This is the central member of a wheeled unit in a pipe crawler. Three sprung wheel arms hinge on it. Datum: z = 0 on the rear flange's face, +z toward the head.

- Rear flange: 16 mm bore from z −4.5 to 11, held by an M16 × 1 nut 5 mm high and a 2 × 2 × 8 key on +y.
- Head: seats at z 136, with a 13.5 mm pilot bore and three M3 screws on a 20 mm circle at 30°, 150° and 270°.
- First arm: an 8 mm shoulder screw with an M6 × 8 thread; its 0.5 mm shim seats at y −14, x 13.0, z 127.1. A like screw for the arm's stop sits at x 8.8, z 107.1. Both repeat every 120°.
- Three 24.5 mm motor tubes cross beside the core at a slant, at z 74 to 85 as the arms swing, their axes 23 mm from its own.
- An 8 mm cable bundle runs through.
- Pull 900 N, acting 19.5 mm off the axis. Damp pipes. 20 a year.

The motor tubes settle the shank. Their flanks come within 10.75 mm of the axis, so a 20 mm shank leaves 0.75 mm of air. A 10 mm bore passes the cables.

The head end needs width for the hinges. Above z 90 a cone widens the shank to a 46 mm hub, and three flats 14 mm from the axis seat the shims squarely. Each flat has two M6 threads 9 mm deep. I choose 7075 because these threads take the blow when an arm flies open.

At the foot a 16 mm journal and a keyway hold the flange between the shank's shoulder and the nut. The relief behind the thread is the weakest section: the pull and its 17.6 N m put at most 89 MPa on it. A 2 mm pilot and three M3 threads carry the head.

Everything but flats, holes and keyway is turned in line from bar, then anodised.

The model, in FreeCAD:

```python
"""Core."""

import math
import FreeCAD as App
import Part
from FreeCAD import Vector

FIT = 0.04
PRESS = 0.02
PITCH = {2: 0.4, 2.5: 0.45, 3: 0.5, 4: 0.7, 5: 0.8, 6: 1, 8: 1, 16: 1, 20: 1}
THIRDS = (0, 120, 240)


def polar(r, angle, z=0):
    return Vector(r * math.cos(math.radians(angle)), r * math.sin(math.radians(angle)), z)


PILOT_H = 1.5
KEY_W = 2
KEY_L = 8
KEY_DEEP = 1.2
UNIT_FLANGE = 6
BOSS_H = 11
CORE_D, CORE_BORE, CORE_SPIGOT, CORE_NUT, CORE_KEY_AT, CORE_KEY_Z = 20, 10, 16, (22, 5), 90, 3
NUT_SEAT = PILOT_H - UNIT_FLANGE
CORE_FOOT, CORE_RELIEF = NUT_SEAT - CORE_NUT[1] - 1, (NUT_SEAT - 0.5, NUT_SEAT + 1.5)
CORE_HUB_D, CORE_CONE, CORE_FLAT, HEAD_BACK = 46, (90, 110.5), 14, 136
CORE_PILOT, CORE_PCD, CORE_SCREWS_AT = (13.5, 2), 20, 30
WHEEL_AT, ARM_ANGLE = Vector(42.5, 0, 28.5), 42
X, Y, Z = Vector(1, 0, 0), Vector(0, 1, 0), Vector(0, 0, 1)
ARM_FRAME = App.Placement(WHEEL_AT, App.Rotation(Y, -ARM_ANGLE))  # from the wheel's middle: x outward, y along the axle, z along the motor
ARM_PIVOT = Vector(44, 0, 93)
ARM_PIN = 8
PIVOT = ARM_FRAME.multVec(ARM_PIVOT)
ARM_OPEN = 25
BUFFER_AT = Vector(-20, 0, -4)
CORE = [(CORE_BORE, CORE_FOOT, 0.8), (CORE_SPIGOT, CORE_FOOT, 0.8), (CORE_SPIGOT, CORE_RELIEF[0]), *[(CORE_SPIGOT - 1.6, z) for z in CORE_RELIEF], (CORE_SPIGOT - PRESS, CORE_RELIEF[1]),
        (CORE_SPIGOT - PRESS, BOSS_H), (CORE_D, BOSS_H), (CORE_D, CORE_CONE[0]), (CORE_HUB_D, CORE_CONE[1]), (CORE_HUB_D, HEAD_BACK), (CORE_PILOT[0] - FIT, HEAD_BACK),
        (CORE_PILOT[0] - FIT, HEAD_BACK + CORE_PILOT[1], 0.4), (CORE_BORE, HEAD_BACK + CORE_PILOT[1], 0.8)]


def section(profile):
    """The half section of a turned profile, in the XZ plane."""
    points, outline = [Vector(d / 2, 0, z) for d, z, *_ in profile], []
    for k, (_, _, *edge) in enumerate(profile):
        corner = points[k]
        if edge:
            back = (points[k - 1] - corner).normalize()
            ahead = (points[(k + 1) % len(points)] - corner).normalize()
            outline += [corner + back * edge[0], corner + ahead * edge[0]]
        else:
            outline.append(corner)
    return Part.Face(Part.makePolygon(outline + [outline[0]]))


def turn(profile):
    return section(profile).revolve(Vector(0, 0, 0), Z, 360)


def circle_of(d, count, start=0, z=0):
    return [polar(d / 2, start + 360 / count * k, z) for k in range(count)]


def tapped(d, depth, at, into):
    """A blind thread, with the tap drill three pitches deeper."""
    thread = Part.makeCylinder(d / 2, depth, at, into)
    return thread.fuse(Part.makeCylinder((d - PITCH[d]) / 2, depth + 3 * PITCH[d], at, into))


PIVOT_SEAT = PIVOT - Y * CORE_FLAT
BUFFER_SEAT = PIVOT_SEAT + App.Rotation(Y, -ARM_ANGLE - ARM_OPEN).multVec(BUFFER_AT)


def thirds(shape):
    return [shape.rotated(Vector(0, 0, 0), Z, a) for a in THIRDS]


core = turn(CORE)

flat = Part.makeBox(2 * CORE_HUB_D, 10, 2 * CORE_HUB_D, PIVOT_SEAT - Vector(CORE_HUB_D, 10, CORE_HUB_D))
for cutter in thirds(flat):
    core = core.cut(cutter)

for seat in (PIVOT_SEAT, BUFFER_SEAT):
    for hole in thirds(tapped(6, ARM_PIN + 1, seat, Y)):
        core = core.cut(hole)

for place in circle_of(CORE_PCD, 3, CORE_SCREWS_AT, HEAD_BACK):
    core = core.cut(tapped(3, 7, place, -Z))

key_x = CORE_SPIGOT / 2 - KEY_DEEP
half_w, half_l = KEY_W / 2, KEY_L / 2
low, high = CORE_KEY_Z - half_l + half_w, CORE_KEY_Z + half_l - half_w
a, b = Vector(key_x, -half_w, low), Vector(key_x, half_w, low)
c, d = Vector(key_x, half_w, high), Vector(key_x, -half_w, high)
slot = Part.Wire([
    Part.Arc(a, Vector(key_x, 0, low - half_w), b).toShape(),
    Part.LineSegment(b, c).toShape(),
    Part.Arc(c, Vector(key_x, 0, high + half_w), d).toShape(),
    Part.LineSegment(d, a).toShape(),
])
keyway = Part.Face(slot).extrude(X * 2)
core = core.cut(keyway.rotated(Vector(0, 0, 0), Z, CORE_KEY_AT))

result = core
Part.show(result)
```
